- An instrument's emergency stop button must sit in its 2 mm front panel without being knocked by passers-by. This piece holds it, and a wrist strap socket beside it.
- Datum: middle of the button's opening, on the panel's back face. The opening is round-ended, 62 x 35. A second one, 23 across, lies at x -53.
- Button: 16 mm thread, collar 20, head 30 across and 27 high above its seat. At rest the head lies from flush to 2 behind the panel's front.
- Strap socket: M8 thread, collar 10 across and 4 high, nut 10 across flats. It is insulated from the panel here and earthed by its own wire.
- Four M3 studs at x -63.5 and 27.5, z ±19.5, 16 long, with flanges 4.5 x 1.
- A neighbour's face at x 33.5 may be touched. Height is free from -38 to 27.
- A hard push on the button is 100 N.
- Yearly need: 40.

Seat depth comes first. A head 27 high that rests 1 behind the panel's front needs its seat 28 behind that front, so the pocket is 26 deep behind a 2 mm panel. With a 2 mm floor the block is 28 thick. Acetal insulates the strap socket and mills easily at that depth, and 40 pieces don't justify a mould.

The floor takes the push. It is 62 long and 35 wide, so its long edges carry most of the load. Treated as a long plate clamped at those edges, with the push at its middle, it sees about F/t² = 100 / 4 = 25 MPa, less than half of acetal's roughly 60 MPa.

The studs are shorter than the block. Bores of 9 from the back bring the nuts down to 12 from the panel, and leave 2 mm of wall beside the button's pocket.

The strap socket needs less depth. It sits in a 23 mm bore 8 deep, on a 2 mm web, with a 20 mm bore behind for its nut. The right wall is 2.5, up to the neighbour's face.

CAD program (FreeCAD, mm):

```python
"""Stop recess.

The origin lies on the bench, under the middle of the panel's front face; y runs back from there and z up.
The brief's datum is at x 187.5, y 2, z 55.
"""

import FreeCAD as App
import Part
from FreeCAD import Vector

BACK = Vector(0, 1, 0)
SIDES = (-1, 1)
TRAY_T = 2
PANEL_Z = 55
STOP_X, STOP_SLOT, STOP_DEEP = 187.5, (62, 35), 26
STRAP_X, STRAP_D, STRAP_DEEP = 134.5, 23, 8
RECESS_Z, RECESS_FLOOR, RECESS_NUT_Y = (31, 79), 2, 14
SWITCH_BOX_X = (221, 262.5)
STUDS = [(x, PANEL_Z + s * half) for x, half in ((-255, 19.5), (-140, 19.5), (124, 19.5), (215, 19.5), (257, 11)) for s in SIDES]  # welded behind the fascia
CLEARANCE = {2: 2.4, 2.5: 2.9, 3: 3.4, 4: 4.5, 5: 5.5}


def bore(x, z, d, y0, y1):
    """A round hole along y."""
    return Part.makeCylinder(d / 2, y1 - y0, Vector(x, y0, z), BACK)


def panel(x, z, span, radius):
    """A plate over a span of y, with a radius at each corner."""
    plate = Part.makeBox(x[1] - x[0], span[1] - span[0], z[1] - z[0], Vector(x[0], span[0], z[0]))
    corners = [e for e in plate.Edges if e.BoundBox.YLength > (span[1] - span[0]) / 2]
    return plate.makeFillet(radius, corners)


def oblong(x, z, length, width, span):
    """A slot along x, over a span of y."""
    r, half, y = width / 2, (length - width) / 2, span[0]
    a, b = Vector(x - half, y, z - r), Vector(x + half, y, z - r)
    c, d = Vector(x + half, y, z + r), Vector(x - half, y, z + r)
    wire = Part.Wire([
        Part.LineSegment(a, b).toShape(),
        Part.Arc(b, Vector(x + half + r, y, z), c).toShape(),
        Part.LineSegment(c, d).toShape(),
        Part.Arc(d, Vector(x - half - r, y, z), a).toShape(),
    ])
    return Part.Face(wire).extrude(BACK * (span[1] - span[0]))


def stud_holes(places, back):
    """back: the back of a piece that is thicker than the studs are long."""
    holes = []
    for x, z in places:
        holes.append(bore(x, z, 9, RECESS_NUT_Y, back))
        holes.append(bore(x, z, CLEARANCE[3], TRAY_T, RECESS_NUT_Y))
        holes.append(bore(x, z, 5.5, TRAY_T, TRAY_T + 1.5))  # room for the weld stud's flange
    return holes


floor = TRAY_T + STOP_DEEP
back = floor + RECESS_FLOOR
recess = panel((117.5, SWITCH_BOX_X[0]), (RECESS_Z[0] - 2, RECESS_Z[1] + 2), (TRAY_T, back), 3)
cuts = [
    oblong(STOP_X, PANEL_Z, *STOP_SLOT, (TRAY_T, floor)),
    bore(STOP_X, PANEL_Z, 16.2, floor, back),
    bore(STRAP_X, PANEL_Z, STRAP_D, TRAY_T, TRAY_T + STRAP_DEEP),
    bore(STRAP_X, PANEL_Z, 8.2, TRAY_T, back),
    bore(STRAP_X, PANEL_Z, 20, TRAY_T + STRAP_DEEP + RECESS_FLOOR, back),
    *stud_holes(STUDS[4:8], back),
]
for tool in cuts:
    recess = recess.cut(tool)

result = recess.removeSplitter()
Part.show(result)
```
